Design the upper half of the housing round a drone's motor mount; 1,600 are needed a year. From the rotor's axis, with z = 0 on the arm's axis and x pointing outboard, the lower half meets it in the plane z = 0 on a circle of 50 mm radius. Its neck runs along the arm, from 25 mm radius at x = -34 to 20.8 mm at x = -62. Inside, the mount's table reaches 40 mm from the axis at z = 19, and a clamp barrel of 37 mm diameter ends at x = -58. The motor, 69 mm across, spins from z = 25 to 42.5 and must stick out on top, with a gap for cooling air to leave. Two 2.9 mm tapping screws come up from below at y = ±40. Rain, sun and propeller wash act on it, but no structural load.

With no load to carry, the cowl can be a thin shell, and 1,600 a year justify a mould. PA6-GF30 keeps its shape beside a warm motor. The wall is 2 mm.

The body narrows from 50 mm radius at the joint to 38 mm at its open top, 34 mm up. This clears the table's corners by nearly 3 mm and lets the part leave a plain two-plate tool. At the top the inside radius is 35.8 mm, so a 1.3 mm ring stays open round the spinning motor for the air.

The neck is a half cone that follows the lower half and clears the barrel by about 1 mm. Its end leans by 5°, where the mould halves shut against each other.

Two bosses stand inside for the screws. They thicken upwards from 5.4 mm at the joint, and their pilot holes taper from 2.4 to 2 mm over 19 mm. Both tapers serve as draft.

The model, in build123d:

```python
"""Pod cowl."""

import math
from build123d import *

POD_SCREW_Y = 40
POD_WALL = 2
COWL_LINE = ((50, 0), (48.5, 10), (45, 20), (38, 34))  # radius, height
SPOUT = (9, 5, 9, 2.5)  # drain under the pod: root radius, tip radius, length, bore radius
NECK = ((-34, 25), (-62, 20.8))  # x, radius
NECK_LEAN = 5  # of its mouth, where the mould shuts off
UP = (Align.CENTER, Align.CENTER, Align.MIN)


def point(place, x=0, y=0, z=0):
    return [round(v, 3) for v in (place * Pos(x, y, z)).position]


def ring(radius, count=4, start=45):
    return [tuple(point(Rot(0, 0, start + k * 360 / count), radius)[:2]) for k in range(count)]


def inset_line(line, wall):
    """A turned shell's line, from its widest point on, moved in by the wall."""
    side = math.copysign(1, line[-1][1])
    moved = [(line[0][0] - wall, line[0][1])]
    for before, (r, z), after in zip(line, line[1:], (*line[2:], line[-1])):
        along = (Vector(after) - Vector(before)).normalized()
        moved.append((max(r - side * wall * along.Y, 0), z + side * wall * along.X))
    return moved


def pod_half(line, wall=0):
    """One half of the pod with its neck, solid; with a wall, the room inside it."""
    upper = line[-1][1] > 0
    curve = inset_line(line, wall)
    curve[-1] = (line[-1][0] - 1.1 * wall, line[-1][1]) if upper else (line[-1][0], line[-1][1] + wall)
    end = curve[-1][1]
    root, tip, long, _ = SPOUT
    spout = [(0, end)] if upper else [(root - wall, end), (tip - wall, end - long), (0, end - long)]
    (x0, r0), (x1, r1) = NECK
    with BuildPart() as half:
        with BuildSketch(Plane.XZ):
            with BuildLine():
                Spline(*curve, tangents=((-0.06, 1), (-0.55, 1)) if upper else ((-0.05, -1), (-1, 0)))
                Polyline(curve[-1], *spout, (0, 0), curve[0])
            make_face()
        revolve(axis=Axis.Z)
        with BuildSketch(Plane.XY):
            Polygon((x1, 0), (x0, 0), (x0, r0 - wall), (x1, r1 - wall), align=None)
        revolve(axis=Axis.X if upper else -Axis.X, revolution_arc=180)
        with Locations(Pos(x1, 0, 0) * Rot(0, NECK_LEAN if upper else -NECK_LEAN, 0)):
            Box(r0, 2 * r0, 2 * r0, align=(Align.MAX, Align.CENTER, Align.CENTER), mode=Mode.SUBTRACT)
    return half.part


def cowl_room():
    """All that the core leaves empty inside the cowl."""
    room = pod_half(COWL_LINE, POD_WALL)
    with BuildPart() as core:
        add(room)
        with Locations(*ring(POD_SCREW_Y, 2, 90)):
            Cone(2.7, 3.2, COWL_LINE[-1][1], align=UP, mode=Mode.SUBTRACT)  # screw bosses
            Cone(1.2, 1, 19, align=UP)  # pilots for 2.9 tapping screws
    return core.part


skin, room = pod_half(COWL_LINE), cowl_room()
with BuildPart() as cowl:
    add(skin)
    add(room, mode=Mode.SUBTRACT)

result = cowl.part
```
